Design the upper of three ornamental gears on a wall clock. It does not turn, but it carries the whole clock on its hanger.

Measure from the gear's centre, which lies 93 mm above the dial centre.
- Its front face bears on the back of a ring, radius 126.5 to 137.5 about the dial centre. Nothing may show outside that ring.
- Two M3 x 10 screws with 0.5 mm washers come from behind, at radius 132 about the dial centre, 9° either side of vertical. The ring's threads are 5.3 mm deep.
- An M5 stud with a 15 mm head passes through the centre.
- A sheet disc is screwed on 23 mm below centre. Its back lies 9.5 mm in front of the ring's back.
- A flat steel hanger, 16 mm wide, lies on the gear's back, held by the stud and by an M3 screw 23 mm below centre. It pulls up with 70 N and towards the wall with 7 N, 10 mm behind that back and 41 mm below centre.

Dry rooms, bright metal to match a cast frame, 1,500 a year.

Carrying the clock sets the layout here; the windows come second. I keep a solid web about 17 mm wide between two oval windows, with the stud in it and the hanger behind. At the lap screws the pull's moment is about 70 × 13 + 7 × 80 = 1,470 N mm at mid-thickness. The narrowest path is the rim at the right lap screw, about 5 mm beside the hole, so that is to be load tested.

The gear is sand-cast aluminium A356, polished and nickel plated, so it matches the frame. At 5.5 mm thick it lets the lap screws enter the ring by 4 mm, short of the thread's end. The rim is cut off at radius 136.5 about the dial centre to stay behind the ring, and only 19 of 24 teeth are cast, since the rest would fall there.

A drafted post, 9.5 mm across at its root, rises 9.5 mm to meet the disc. One hole through it is tapped M3 from both ends, 6 mm deep, for the disc and hanger screws.

The model, in FreeCAD:

```python
"""Top gear."""

from math import asin, atan2, cos, degrees, radians, sin, sqrt, tan

import FreeCAD as App
import Part
from FreeCAD import Vector

DRAFT = 2
SEAT_Z = 4
TOP_TEETH = (51, 24, 135, 19, 6.5)
TOOTH_H, TOOTH_FLANK, GEAR_CORNER, GEAR_EDGE = 4, 20, 1.5, 1
GEAR_T = 5.5
TOP_GEAR_R = 93
TOP_TURN, OVAL_X, OVAL_LEAN, OVAL_W, OVAL_SIDE_R, OVAL_END_R = -10, 24.5, 12, 31, 35, 11
VEE_Y, VEE_ANGLE, VEE_ROOT_R = 11, 34, 5
LAP_START_R, LAP_R, LAP_END_R, LAP_ANGLE = 128, 132, 136.5, 9
POST_D = 9.5
DISC_SCREW_R = 70
M3, M3_CORE, M3_CLEAR, M3_THREAD = 3, 2.5, 3.4, 6
M5_CLEAR = 5.5
DISC_Z = SEAT_Z + GEAR_T
Z_AXIS = Vector(0, 0, 0), Vector(0, 0, 1)


def polar(r, angle, origin=(0, 0)):
    """The point at r from the dial's centre, clockwise from twelve, seen from origin."""
    return (r * sin(radians(angle)) - origin[0], r * cos(radians(angle)) - origin[1])


TOP_AT = polar(TOP_GEAR_R, 0)
TOP_LAP_HOLES = [polar(LAP_R, a, TOP_AT) for a in (-LAP_ANGLE, LAP_ANGLE)]
TOP_TAP = polar(DISC_SCREW_R, 0, TOP_AT)
DIAL = Vector(0, -TOP_GEAR_R, 0)


def toothed(tip_r, teeth, first, cast, width):
    """The arcs of the toothed rim, anticlockwise, up to the gap in the teeth."""
    lean = TOOTH_H * tan(radians(TOOTH_FLANK))
    flank = radians(TOOTH_FLANK)
    root_r = tip_r - TOOTH_H
    # distance of the flank's line from the gear's centre
    reach = tip_r * sin(flank) + (width - lean) / 2 * cos(flank)

    tip_x = tip_r - GEAR_CORNER
    tip_y = (reach - GEAR_CORNER - tip_x * sin(flank)) / cos(flank)
    foot_r = root_r + GEAR_CORNER
    foot_angle = asin((reach + GEAR_CORNER) / foot_r) - flank
    foot_x, foot_y = foot_r * cos(foot_angle), foot_r * sin(foot_angle)
    tooth = [
        (Vector(foot_x, -foot_y, 0), -GEAR_CORNER),
        (Vector(tip_x, -tip_y, 0), GEAR_CORNER),
        (Vector(tip_x, tip_y, 0), GEAR_CORNER),
        (Vector(foot_x, foot_y, 0), -GEAR_CORNER),
        (Vector(0, 0, 0), root_r),
    ]
    arcs = []
    for i in range(cast):
        turn = App.Rotation(Z_AXIS[1], first + i * 360 / teeth)
        arcs += [(turn.multVec(centre), r) for centre, r in tooth]
    return arcs


def drafted(arcs, height, draft):
    """The solid with drafted sides on a smooth outline.

    The outline is given by its arcs (centre, radius), anticlockwise, with a
    negative radius for hollow ones. Arcs that don't touch are joined by lines.
    """
    inset = height * tan(radians(draft))
    following = arcs[1:] + arcs[:1]

    # outward normals where each arc passes into the next
    normals = []
    for (a, ra), (b, rb) in zip(arcs, following):
        run = b - a
        k = (ra - rb) / run.Length
        if abs(abs(k) - 1) < 1e-9:
            normals.append(run * (1 / (ra - rb)))
        else:
            along = run * (1 / run.Length)
            normals.append(along * k + Vector(along.y, -along.x, 0) * sqrt(1 - k * k))

    def slant(centre, r, normal):
        return Part.makeLine(
            centre + normal * r, centre + normal * (r - inset) + Vector(0, 0, height)
        )

    faces = []
    for i, (centre, r) in enumerate(arcs):
        start, end = normals[i - 1], normals[i]
        angle = degrees(atan2(start.cross(end).z, start.dot(end)))
        axis = Vector(0, 0, 1 if angle > 0 else -1)
        faces.append(slant(centre, r, start).revolve(centre, axis, abs(angle)))
        next_centre, next_r = following[i]
        line = next_centre - centre + end * (next_r - r)
        if line.Length > 1e-6:
            faces.append(slant(centre, r, end).extrude(line))

    caps = []
    for z in (0, height):
        edges = [
            e for f in faces for e in f.Edges if all(abs(v.Z - z) < 1e-6 for v in e.Vertexes)
        ]
        caps.append(Part.Face(Part.Wire(edges)))
    return Part.makeSolid(Part.makeShell(faces + caps))


def top_gear_casting():
    oval_side = OVAL_SIDE_R - OVAL_W / 2
    oval_end = sqrt((OVAL_SIDE_R - OVAL_END_R) ** 2 - oval_side**2)
    oval = [
        (Vector(-oval_side, 0, 0), OVAL_SIDE_R),
        (Vector(0, oval_end, 0), OVAL_END_R),
        (Vector(oval_side, 0, 0), OVAL_SIDE_R),
        (Vector(0, -oval_end, 0), OVAL_END_R),
    ]

    root = Vector(*polar(VEE_Y, -TOP_TURN), 0)
    middle = Vector(*polar(1, -TOP_TURN), 0)
    inner = root + middle * (GEAR_CORNER / sin(radians(VEE_ANGLE)))
    ends = []
    for a in (VEE_ANGLE, -VEE_ANGLE):
        side = Vector(*polar(1, a - TOP_TURN), 0)
        seen = inner - DIAL
        b = seen.dot(side)
        t = sqrt(b * b - seen.dot(seen) + (LAP_START_R - GEAR_CORNER) ** 2) - b
        ends.append(inner + side * t)
    vee = [
        (root + middle * (VEE_ROOT_R / sin(radians(VEE_ANGLE))), VEE_ROOT_R),
        (ends[0], GEAR_CORNER),
        (DIAL, LAP_START_R),
        (ends[1], GEAR_CORNER),
    ]

    # the rim ends behind the ring
    root_r = TOP_TEETH[0] - TOOTH_H
    rim_r = root_r - GEAR_CORNER
    rim_y = ((LAP_END_R - GEAR_CORNER) ** 2 - rim_r**2 - TOP_GEAR_R**2) / (2 * TOP_GEAR_R)
    rim_x = sqrt(rim_r**2 - rim_y**2)
    face = toothed(*TOP_TEETH) + [
        (Vector(rim_x, rim_y, 0), GEAR_CORNER),
        (DIAL, LAP_END_R),
        (Vector(-rim_x, rim_y, 0), GEAR_CORNER),
        (Vector(0, 0, 0), root_r),
    ]

    # a sand-cast plate: flat back on the parting, drafted sides, rounded front edges
    gear = drafted(face, GEAR_T, DRAFT)
    for s in (-1, 1):
        gear = gear.cut(
            drafted(oval, GEAR_T, -DRAFT)
            .rotated(*Z_AXIS, s * OVAL_LEAN)
            .translated(Vector(s * OVAL_X, 0, 0))
            .rotated(*Z_AXIS, TOP_TURN)
        )
    gear = gear.cut(drafted(vee, GEAR_T, -DRAFT))
    front = max(gear.Faces, key=lambda f: f.CenterOfMass.z)
    gear = gear.makeFillet(GEAR_EDGE, front.Edges)

    # post for the disc
    foot = Vector(*TOP_TAP, GEAR_T)
    post = Part.makeCone(
        POST_D / 2, POST_D / 2 - DISC_Z * tan(radians(DRAFT)), DISC_Z, foot
    )
    gear = gear.fuse(post)
    return gear.makeFillet(
        GEAR_CORNER, [e for e in gear.Edges if (e.CenterOfMass - foot).Length < 0.01]
    )


back_tap = Vector(*TOP_TAP, 0)
front_tap = Vector(*TOP_TAP, GEAR_T + DISC_Z)

holes = [Part.makeCylinder(M5_CLEAR / 2, GEAR_T)]
holes += [Part.makeCylinder(M3_CLEAR / 2, GEAR_T, Vector(x, y, 0)) for x, y in TOP_LAP_HOLES]
# tapped from both ends, for hanger and disc
holes += [
    Part.makeCylinder(M3_CORE / 2, GEAR_T + DISC_Z, back_tap),
    Part.makeCylinder(M3 / 2, M3_THREAD, back_tap),
    Part.makeCylinder(M3 / 2, M3_THREAD, front_tap, Vector(0, 0, -1)),
]

result = top_gear_casting()
for hole in holes:
    result = result.cut(hole)

Part.show(result)
```
